This part is the front and roll pocket of one bay in a washroom paper holder. Datum: bay centre on the wall; x right, y up, z out, in mm.

- Roll: 114 long, up to 130 across, axis at z 75 and up to 6.3 below centre.
- Frame: 313.4 x 155.9 inside, 50 deep, 0.8 stainless; it holds two of these parts side by side, joined permanently.
- Wall: two 5 mm countersunk screws at x ±52.5, y 0, with 10 mm heads.
- Two posts stand on a face at z 54.5, covering x 62.5 to 74 each side, with heels that reach 5 back into the pocket and fit its side at x 64 and its 4 mm mouth radius. Their 2.9 mm screws come from behind at x ±70.8, y ±9.5.
- A cover, 126.5 long at its hinge, needs side location within 1 mm each end. Its 3 x 155 rod lies at y 59.5, z 48, enters from the left and must stay captive.
- Load: 100 N from any side, 31 in front of the face.
- Damp, ammonia cleaner; 40,000 yearly.

At 40,000 a year a drawn pressing pays, and it gives a pocket without seams. The sheet is 0.8 mm 304, matching the frame for spot welding. The pocket is 51.5 mm deep with 4 mm corners, so it is drawn twice with an anneal between, then trimmed, pierced and polished.

The pocket is 128 mm wide, which leaves the cover 0.75 mm at each end. It reaches 65 mm up, to take the hinge, and 68 mm down, because the roll hangs low. The largest roll clears the lower lip by about 1 mm. The back sweeps round at 45 mm radius.

The rim is 156.6 x 155.7 mm and ends at z 42, for an 8 mm lap in the frame. The rod's holes stop short of the right rim, and the frame or the next part shuts the left one. The wall screws sit in conical dimples that touch the wall, so tightening them does not bend the pocket's back.

The part in FreeCAD (millimetres):

```python
"""Shell. z runs out from the wall, y up."""

from math import radians, tan
import FreeCAD as App
import Part
from FreeCAD import Vector

WIDTH, HEIGHT, SKIRT_DEPTH = 315, 157.5, 50
SHEET = 0.8
EDGE_R = 2.4                        # outside, on the skirt's corners and the shell's rim
LAP, LAP_PLAY = 8, 0.1              # of the rims inside the skirt, for spot welds
FACE = 54.5                         # wall to the face of the flange
BEVEL = 3.5
POCKET = 128                        # wide
POCKET_UP, POCKET_DOWN = 65, 68     # from the middle of the bay: 5 taller than wide, as the 130 roll hangs low
MOUTH_R, CORNER_R = 4, 4
POCKET_BACK, TROUGH_R = 3, 45       # wall to the inside of the pocket, and the sweep of its back
WALL_SCREW_PITCH = 105
DIMPLE_D, WALL_HOLE = 10, 5.4       # the cone of a 5 mm countersunk screw
HINGE_OUT, HINGE_UP = 48, 59.5
ROD_HOLE = 3.2                      # through the left rim and both sides of the pocket
POST_SCREW_X, POST_SCREW_PITCH = 70.8, 19
POST_HOLE = 3.4
SHELL_W, SHELL_H = WIDTH / 2 - SHEET - LAP_PLAY, HEIGHT - 2 * (SHEET + LAP_PLAY)


def centred_box(width, height, depth, z):
    """A box centred on the z axis, with its floor at z."""
    return Part.makeBox(width, height, depth, Vector(-width / 2, -height / 2, z))


def shell_form(inset):
    """All that lies behind the shell's front (inset 0) or behind its back (inset SHEET)."""
    mitre = inset * tan(radians(45 / 2))
    pocket = Part.makeBox(
        POCKET + 2 * inset, POCKET_DOWN + POCKET_UP + 2 * inset, 2 * FACE,
        Vector(-POCKET / 2 - inset, -POCKET_DOWN - inset, POCKET_BACK - inset),
    )
    trough = [e for e in pocket.Edges if abs(e.CenterOfMass.x) < 1 and e.CenterOfMass.z < FACE]
    pocket = pocket.makeFillet(TROUGH_R + inset, trough)
    # round both sides, but not at the open end
    sides = [e for e in pocket.Edges if abs(e.CenterOfMass.x) > 1 and e.CenterOfMass.z < 2 * FACE]
    pocket = pocket.makeFillet(CORNER_R + inset, sides)

    top = FACE - inset
    form = centred_box(SHELL_W - 2 * inset, SHELL_H - 2 * inset, POCKET_BACK + top, -POCKET_BACK)
    form = form.makeChamfer(BEVEL - inset + mitre, [e for e in form.Edges if e.CenterOfMass.z > top - 0.01])
    form = form.makeFillet(EDGE_R - inset, [e for e in form.Edges if e.CenterOfMass.z > 0])
    form = form.cut(pocket)

    flange = max(form.Faces, key=lambda f: f.CenterOfMass.z)
    mouth = [e for w in flange.Wires if not w.isSame(flange.OuterWire) for e in w.Edges]
    form = form.makeFillet(MOUTH_R - inset, mouth)

    rim, depth = DIMPLE_D / 2 + mitre, POCKET_BACK - SHEET      # the dimples bear on the wall
    for x in (-WALL_SCREW_PITCH / 2, WALL_SCREW_PITCH / 2):
        form = form.cut(Part.makeCone(rim - depth, rim, depth, Vector(x, 0, SHEET - inset)))
    return form


front, back = shell_form(0), shell_form(SHEET)

# the rim ends inside the skirt
rim_end = SKIRT_DEPTH - LAP
behind_rim = centred_box(WIDTH, WIDTH, FACE, rim_end - FACE).cut(
    centred_box(SHELL_W - 2 * BEVEL, SHELL_H - 2 * BEVEL, FACE, rim_end - FACE)
)
wall_holes = [
    Part.makeCylinder(WALL_HOLE / 2, FACE, Vector(x, 0, 0))
    for x in (-WALL_SCREW_PITCH / 2, WALL_SCREW_PITCH / 2)
]
post_holes = [
    Part.makeCylinder(POST_HOLE / 2, FACE, Vector(x, y, 0))
    for x in (-POST_SCREW_X, POST_SCREW_X)
    for y in (-POST_SCREW_PITCH / 2, POST_SCREW_PITCH / 2)
]
# the right rim stays shut
rod_hole = Part.makeCylinder(
    ROD_HOLE / 2, SHELL_W, Vector(-BEVEL - SHELL_W / 2, HINGE_UP, HINGE_OUT), Vector(1, 0, 0)
)

result = front.cut(back).cut(behind_rim)
for hole in wall_holes + post_holes + [rod_hole]:
    result = result.cut(hole)
result = result.removeSplitter()
Part.show(result)
```
